- Drives the roll axis of a robot's forearm from a motor beside it. Lengths are from the motor's face.
- Motor shaft: 20 mm collar to 18 mm, then 16 mm to 36 mm with a 5 mm key. A 14 mm draw nut carries on to 54 mm, and a 24 mm clamp washer presses on the gear's end at 54.5 mm.
- Partner: 58 teeth, module 1.5, axis 75 mm away, teeth from 32 to 43 mm.
- A 25 × 37 × 7 mm ball bearing, between 10 and 17 mm, steadies it.
- 5,000 rpm, both ways, 1.8 N m.
- Runs in grease.

The 75 mm centre distance and the 58-tooth partner leave 42 teeth. At 5,000 rpm their 63 mm pitch circle runs at 16.5 m/s, so speed rather than load sets the quality: 16MnCr5, hobbed, case-hardened, and ground on flanks and fits.

The teeth are 13 mm wide and overlap the partner by 1 mm at each end, so axial scatter costs no contact. The hub runs through to the clamp washer at 54.5 mm. Inside, the bore steps from 20.5 to 16 mm at 18 mm, where the gear seats on the motor's collar. The washer clamps it there, and the key carries the torque.

The bearing sits on a ground 25 mm seat, between a 28 mm shoulder and a circlip groove. It supports the gear 14 mm behind the teeth, ahead of the motor's own bearings.

CAD program (CadQuery, mm):

```python
"""J4 motor gear."""

import math
import cadquery as cq

LIGHT_PRESS = 0.01
LEAD_IN = 0.5
COLLAR_D = 20
COLLAR_END = 18
SHAFT_D = 16
SHAFT_END = 36
KEY = 5
DRAW_NUT_LENGTH = 18
HUB_END = SHAFT_END + DRAW_NUT_LENGTH + 0.5
BULKHEAD_REAR = 74
J4_ADAPTER_T = 12
GASKET_T = 0.5
J4_MOTOR_X = BULKHEAD_REAR - J4_ADAPTER_T - 2 * GASKET_T
J4_MODULE = 1.5
J4_TEETH = (42, 58)
J4_GEAR_X = 93
J4_GEAR_W = 11
INPUT_BEARING = (25, 37, 7)
INPUT_BEARING_Z = 10
BACKLASH = 0.06


def radial(radius, angle):
    return (radius * math.cos(math.radians(angle)), radius * math.sin(math.radians(angle)))


def contour(start, steps, inner=False):
    way = -1 if inner else 1
    points, z0 = [], start
    for k, (d, z1) in enumerate(steps):
        for other, z, toward in ((k - 1, z0, 1), (k + 1, z1, -1)):
            rise = way * (d - steps[other][0]) / 2 if 0 <= other < len(steps) else 2 * LEAD_IN
            edge = min(LEAD_IN, rise / 2, 0.4 * (z1 - z0), d)
            points += [(d / 2 - way * edge, z), (d / 2, z + toward * edge)][::toward] if edge > 0 else [(d / 2, z)]
        z0 = z1
    return points


def turned(start, outside, inside):
    """Steps (diameter, end) along Z, outside and inside, with every standing edge chamfered."""
    points = contour(start, outside) + contour(start, inside, inner=True)[::-1]
    return cq.Workplane("XZ").polyline(points).close().revolve(360, (0, 0, 0), (0, 1, 0))


def teeth(module, count):
    """Involute teeth of 20 degrees, one of them on +X; the blank gives them their tips."""
    pitch = module * count / 2
    base, root, tip = pitch * math.cos(math.radians(20)), pitch - 1.25 * module, pitch + 1.1 * module

    def involute(r):
        a = math.acos(min(base / r, 1))
        return math.tan(a) - a

    def half(r):
        return math.degrees((math.pi * module / 2 - BACKLASH) / (2 * pitch) + involute(pitch) - involute(r))

    radii = (root, pitch, tip)
    profile = cq.Workplane("XY")
    for k in range(count):
        rising, falling = ([radial(r, 360 * k / count + way * half(r)) for r in radii] for way in (-1, 1))
        profile = profile.lineTo(*rising[0]) if k else profile.moveTo(*rising[0])
        profile = (
            profile.threePointArc(rising[1], rising[2])
            .lineTo(*falling[2])
            .threePointArc(falling[1], falling[0])
        )
    return profile.close()


J4_MOTOR_GEAR_TEETH = (J4_GEAR_X - J4_MOTOR_X - 1, J4_GEAR_X - J4_MOTOR_X + J4_GEAR_W + 1)
CIRCLIP_GROOVE = (23.9, INPUT_BEARING_Z - 1.3, INPUT_BEARING_Z)  # DIN 471, 25 x 1.2
KEYWAY_TOP = SHAFT_D / 2 + 2.3

blank = turned(
    6,
    [
        (INPUT_BEARING[0] + LIGHT_PRESS, INPUT_BEARING_Z + INPUT_BEARING[2]),
        (28, J4_MOTOR_GEAR_TEETH[0]),
        (J4_MODULE * (J4_TEETH[0] + 2), J4_MOTOR_GEAR_TEETH[1]),
        (28, HUB_END),
    ],
    [(COLLAR_D + 0.5, COLLAR_END), (SHAFT_D, HUB_END)],
)

groove_d, groove_z0, groove_z1 = CIRCLIP_GROOVE
groove = (
    cq.Workplane("XY", origin=(0, 0, groove_z0))
    .circle((INPUT_BEARING[0] + 1) / 2)
    .circle(groove_d / 2)
    .extrude(groove_z1 - groove_z0)
)
keyway = cq.Workplane("XY").box(KEYWAY_TOP, KEY, HUB_END, centered=(False, True, False))

gear = blank.cut(groove).cut(keyway).intersect(teeth(J4_MODULE, J4_TEETH[0]).extrude(60))

result = gear
```
